- One of two blocks that hang a servo motor's mounting plate under the iron deck of a robot's base, and lead the motor's heat into that deck.
- Datum: the base axis and the deck's machined underside. Angles count anticlockwise, seen from above, from the line that runs from the base axis to the motor.
- The deck is 16 mm thick, with two M6 through threads at radius 79 mm, at 44° and 53°.
- The plate's top face lies 45 mm below the deck, and reaches 58 mm to the side of the line to the motor. Its M8 clamping screw comes up at radius 83 mm and 35.5°, and reaches 13.4 mm past the plate.
- Free room: radius 70 to 92 mm, from 22° to 64°.
- Heat: 25 W through this block, with at most 10 K lost along it.
- Load: belt pull and motor weight, about 200 N.
- Dry, closed column. 300 needed yearly.

Heat sets the section here; 200 N is little for any metal block. I fill most of the free room with a plain ring sector, radius 71 to 91 mm and 37° wide, which is about 1,050 mm². In 6061 at 167 W/m K, 25 W over 45 mm loses 25 × 0.045 / (167 × 0.00105) = 6.4 K. With the holes, and a plate that covers only about 60 % of the lower end, I allow 8 K. Steel would lose over three times that and miss the 10 K.

It is milled from solid, with flat, parallel ends for the deck and the plate.

Two M6 × 50 screws go up through it. Their heads sit in 11 mm counterbores 7 mm deep, so the 6 mm heads stay clear of the plate. That leaves 38 mm of grip and 12 mm of thread in the deck. The plate's M8 screw has its own blind thread, nearly 16 mm deep, so the plate can be loosened while the block stays put.

CAD program (CadQuery, mm):

```python
"""Left motor block. The origin is on the base axis, level with the deck's underside; z points down, and the motor lies toward -y."""

import math
import cadquery as cq

PITCH = 1.25
CLEARANCE = 6.6
DRILL_POINT = math.tan(math.radians(20))


def polar(r, angle):
    return r * math.cos(math.radians(angle)), r * math.sin(math.radians(angle))


def sector(inner, outer, middle, half):
    """The part of a ring that lies so many degrees to each side of an angle."""
    start, end = middle - half, middle + half
    return (
        cq.Workplane("XY")
        .moveTo(*polar(outer, start))
        .threePointArc(polar(outer, middle), polar(outer, end))
        .lineTo(*polar(inner, end))
        .threePointArc(polar(inner, middle), polar(inner, start))
        .close()
    )


FLANGE_PCD = 158
DRIVE_ANGLE = 90
J1_PLATE_THICK = 10
PLATE_WASHER = (16, 8.4, 1.6)
BLOCK, BLOCK_HIGH, BLOCK_CLAMP, BLOCK_BOLTS = (71, 91, 41.5, 18.5), 45, (83, 35.5), (44, 53)  # angles count from the drive
BLOCK_GRIP = 38
J1_PLATE_GRIP = J1_PLATE_THICK + PLATE_WASHER[2]

inner, outer, middle, half = BLOCK
bolts = [polar(FLANGE_PCD / 2, -DRIVE_ANGLE - a) for a in BLOCK_BOLTS]
clamp = polar(BLOCK_CLAMP[0], -DRIVE_ANGLE - BLOCK_CLAMP[1])

# J1 plate screw: M8 x 25
d, length = 8, 25
low = -(length - J1_PLATE_GRIP + 2 * PITCH)
core, end = (d - PITCH) / 2, low - 2 * PITCH
thread = (
    cq.Workplane("XZ")
    .polyline([(0, 0), (d / 2, 0), (d / 2, low), (core, low), (core, end), (0, end - core * DRILL_POINT)])
    .close()
    .revolve(360, (0, 0), (0, 1))
    .translate((*clamp, BLOCK_HIGH))
)

result = (
    sector(inner, outer, -DRIVE_ANGLE - middle, half)
    .extrude(BLOCK_HIGH)
    .faces(">Z")
    .workplane(origin=(0, 0, 0))
    .pushPoints(bolts)
    .cboreHole(CLEARANCE, 11, BLOCK_HIGH - BLOCK_GRIP)
    .cut(thread)
)
```
